One bar carries both of the rider's footrests, under the engine of a motorcycle.

It is held under a flat steel plate, 90 mm wide, bolted to the sump. Take the plate's underside and the machine's middle as datum. On each side a rubber sleeve starts 217 mm out, with its axis 41 mm above the datum. Its blind bore is 21.4 mm in diameter and 93.5 mm deep, and it must grip without glue.

On the right, an exhaust clip of 38 mm diameter crosses the bar's path, centred 178 mm out and 13.5 mm below the datum. Leave it at least 5 mm.

A 100 kg rider may stand on the end of either rest: 1,000 N. Stones, water and salt come up from the road. Yearly need: 2,000.

The load settles the section. From the plate's edge at 45 mm to the bar's end at 310 mm the lever is 265 mm, so 1,000 N makes 265 N·m. A solid 22 mm bar has a modulus of 1,045 mm³ and sees 254 MPa. S355 carries that, and it welds to the plate. The same 22 mm stretches the 21.4 mm rubber, which then stays on by itself.

The middle lies against the plate's underside. Between 100 and 205 mm out, both sides climb 52 mm to the height of the rests. That slope takes the bar over the exhaust clip with about 7 mm to spare. The left side is bent the same way, so the feet stand level.

All four bends have one 44 mm radius, two diameters, for a single bending tool. Powder coat follows welding.

CAD program (FreeCAD, mm):

```python
"""Footrest bar. The plate's underside is at z = 240, the machine's middle at y = 0, and the rider's right is -y."""

import math
import FreeCAD as App
import Part
from FreeCAD import Vector

HEAVY = 10
FOOTREST = (529, 281)
SUMP_Z = 250
FOOTREST_D = 22
BEND = 44

END_Y, OUTER_Y, INNER_Y = 310, 205, 100
TOP_Z = FOOTREST[1]
LOW_Z = SUMP_Z - HEAVY - FOOTREST_D / 2

# Each bend starts and ends this far from its corner
slope = math.atan2(TOP_Z - LOW_Z, OUTER_Y - INNER_Y)
t = BEND * math.tan(slope / 2)
dy, dz = t * math.cos(slope), t * math.sin(slope)

# Middle of each bend, measured from its level end
my, mz = BEND * math.sin(slope / 2), BEND * (1 - math.cos(slope / 2))


def point(y, z):
    return Vector(FOOTREST[0], y, z)


def line(a, b):
    return Part.LineSegment(a, b).toShape()


def arc(a, b, c):
    return Part.Arc(a, b, c).toShape()


right_end = point(-END_Y, TOP_Z)
right_top = point(-OUTER_Y - t, TOP_Z)
right_upper = point(-OUTER_Y + dy, TOP_Z - dz)
right_lower = point(-INNER_Y - dy, LOW_Z + dz)
right_low = point(-INNER_Y + t, LOW_Z)
left_low = point(INNER_Y - t, LOW_Z)
left_lower = point(INNER_Y + dy, LOW_Z + dz)
left_upper = point(OUTER_Y - dy, TOP_Z - dz)
left_top = point(OUTER_Y + t, TOP_Z)
left_end = point(END_Y, TOP_Z)

path = Part.Wire([
    line(right_end, right_top),
    arc(right_top, point(-OUTER_Y - t + my, TOP_Z - mz), right_upper),
    line(right_upper, right_lower),
    arc(right_lower, point(-INNER_Y + t - my, LOW_Z + mz), right_low),
    line(right_low, left_low),
    arc(left_low, point(INNER_Y - t + my, LOW_Z + mz), left_lower),
    line(left_lower, left_upper),
    arc(left_upper, point(OUTER_Y + t - my, TOP_Z - mz), left_top),
    line(left_top, left_end),
])

profile = Part.Wire([Part.makeCircle(FOOTREST_D / 2, right_end, Vector(0, 1, 0))])
result = path.makePipeShell([profile], True, False)
Part.show(result)
```
